A patient hoist's belt drum is turned by a motor pinion. Design the gear on the drum. Axial distances run outward from the drum's flange face.

- Pinion: 18 teeth, module 1.5, 20° pressure angle, hardened, face from −1 to 13 mm. Shaft centres are 69.75 mm apart.
- Drum: a centring spigot 53.9 mm across and 10 mm long, and four M6 threads on a 68 mm circle.
- A fixed steel cheek stands at 15 mm. The casing leaves a radius of 61 mm round the drum's axis.
- Torque: 79 N m rated, 118 N m peak, lifting a person.
- Slow, 11 turns a minute, greased once, closed in.
- 60 a year.

Centre distance and pinion settle the teeth: 2 x 69.75 / 1.5 − 18 = 75. The wheel is 115.5 mm over its tips and clears the casing by about 3 mm.

At peak torque the tooth force is 118 N m / 56.25 mm = 2,100 N. With a 10 mm face and a form factor of 0.43, the root sees 2,100 / (10 x 1.5 x 0.43) = 325 MPa. That asks for a strong core and a hard flank, so I choose 16MnCr5: turned, hobbed, drilled and case-hardened.

The 10 mm width matches the spigot and lies wholly within the pinion's face. Button heads 3.3 mm high on the outer side still clear the cheek by 1.7 mm. The 54 mm bore centres on the spigot, and four 6.6 mm holes take the screws. Each tooth gap is cut 0.08 mm wider than half the pitch, for backlash.

The part in CadQuery (millimetres):

```python
"""Drum wheel."""

from math import acos, cos, degrees, pi, radians, sin, tan
import cadquery as cq

CLEAR = {3: 3.4, 4: 4.5, 5: 5.5, 6: 6.6, 8: 9, 10: 11, 12: 13.5}  # ISO 273, medium


def polar(radius, angle):
    return radius * cos(radians(angle)), radius * sin(radians(angle))


WHEEL_FROM = 28
DRUM_TO = 38
WHEEL_BORE = 54
DRUM_SCREWS = [polar(34, 45 + 90 * k) for k in range(4)]
MODULE = 1.5
WHEEL_TEETH = 75
BACKLASH = 0.08
WIDTH = DRUM_TO - WHEEL_FROM
EDGE = 0.3


def tooth_gaps(teeth, width):
    """The gaps of a 20 degree involute gear, with a tooth on +x."""
    pitch_r, pressure = MODULE * teeth / 2, radians(20)
    base_r, root_r, tip_r = pitch_r * cos(pressure), pitch_r - 1.25 * MODULE, pitch_r + 1.25 * MODULE

    def flank(r, side):
        roll = acos(base_r / max(r, base_r))
        return polar(r, side * degrees((pi * MODULE + 2 * BACKLASH) / 4 / pitch_r + tan(roll) - roll - tan(pressure) + pressure))

    start_r = max(base_r, root_r + 0.4 * MODULE)
    radii = [start_r + (tip_r - start_r) * k / 4 for k in range(5)]
    gap = (
        cq.Workplane("XY")
        .spline([flank(r, -1) for r in radii])
        .lineTo(*flank(tip_r, 1))
        .spline([flank(r, 1) for r in reversed(radii)])
        .threePointArc((root_r, 0), flank(start_r, -1))
        .close()
        .extrude(width)
        .val()
    )
    return (
        cq.Workplane("XY")
        .polarArray(0, 180 / teeth, 360, teeth)
        .eachpoint(lambda loc: gap.moved(loc))
    )


wheel = (
    cq.Workplane("XY")
    .circle(MODULE * (WHEEL_TEETH + 2) / 2)
    .circle(WHEEL_BORE / 2)
    .extrude(WIDTH)
    .faces("|Z")
    .edges()
    .chamfer(EDGE)
    .faces(">Z")
    .workplane()
    .pushPoints(DRUM_SCREWS)
    .hole(CLEAR[6])
    .cut(tooth_gaps(WHEEL_TEETH, WIDTH))
)

result = wheel
```
